The steering handle of a 1,000 kg wheeled station stands on this part, which passes the operator's steering to an upright pivot.

Datum: the pivot's axis and the shoulder on which the part rests; y points toward the handle.

- Pivot end: 30 mm diameter, 44 mm high. A 10 × 70 mm cross pin, 25 mm up, joins the two.
- Two upright side plates, 8 mm thick, stand on top at y = 206 to 286, their outer faces 63 mm apart.
- The handle's foot stands between them, at y = 226 to 262. It is cut at a slant and rests on top only with its rear edge, at y = 226, 50 mm above the datum.
- A stop block, 45 mm wide, stands on top at y = 271 to 291.
- A gas spring pulls 700 N on a 6 × 45 mm pin at y = 160, 38 mm up. Its eye is 6 mm wide and its body 19 mm; it leans from 25° to 53° toward the handle.
- Steering torque: 170 N m.
- 60 a year.

Plates and stop are welded on top, so I choose S235, milled from flat bar. The block is 328 mm long, 50 mm high and 72 mm wide, which leaves 4.5 mm beside each plate for its weld. A ledge 4 mm wide and 10 mm high runs along the foot of each side.

The 30 mm bore goes right through. At 170 N m the cross pin carries 170 / 0.030 = 5.7 kN on each side. The pin lies in 20 mm of wall at either end, and on 20 × 10 mm that is 28 MPa.

The spring sinks into a pocket 26 mm wide, 110 mm long and 32 mm deep. It gives the 19 mm body 3.5 mm on each side and lets it lean. The 6 mm hole crosses the whole block, so the pin can be pressed in from outside; it then holds in 9.5 mm of steel on either side of the pocket.

The part in FreeCAD (millimetres):

```python
"""Tiller base. The shoulder on which it rests, the datum for heights, is at z = 322."""

import FreeCAD as App
import Part
from FreeCAD import Vector

X = Vector(1, 0, 0)
Z = Vector(0, 0, 1)

TILLER_LEDGE = (4, 10)  # along each side of the base: width, height
TILLER_BASE = (72, -36, 292, 322, 372)
TILLER_SEAT, CROSS_PIN = 30, Vector(-35, 0, 347)  # the pin carries the steering torque
SPRING_EYES = ((160, 360), (234, 520))


def bore(point, way, d, depth, above=0):
    """A flat-bottomed hole from the point into the work, cleared for some way above it."""
    return Part.makeCylinder(d / 2, depth + above, point + way * above, way * -1)


def plate(width, length, radius, y, thick, z):
    """A plate with rounded upright corners, centred on (0, y), from z up."""
    box = Part.makeBox(width, length, thick, Vector(-width / 2, y - length / 2, z))
    upright = [e for e in box.Edges if e.BoundBox.ZLength > thick / 2]
    return box.makeFillet(radius, upright)


def make_tiller_base():
    width, rear, front, low, high = TILLER_BASE
    middle = (rear + front) / 2
    base = plate(width, front - rear, 4, middle, high - low, low)
    ledge = plate(width + 2 * TILLER_LEDGE[0], front - rear, 4, middle, TILLER_LEDGE[1], low)
    base = base.fuse(ledge).removeSplitter()
    base = base.cut(bore(Vector(0, 0, high), Z, TILLER_SEAT, high - low))
    base = base.cut(plate(26, 110, 8.5, 165, 32, high - 32))
    base = base.cut(bore(CROSS_PIN, X, 10, 2, width))
    base = base.cut(bore(Vector(width / 2, *SPRING_EYES[0]), X, 6, width))
    return base.removeSplitter()


result = make_tiller_base()
Part.show(result)
```
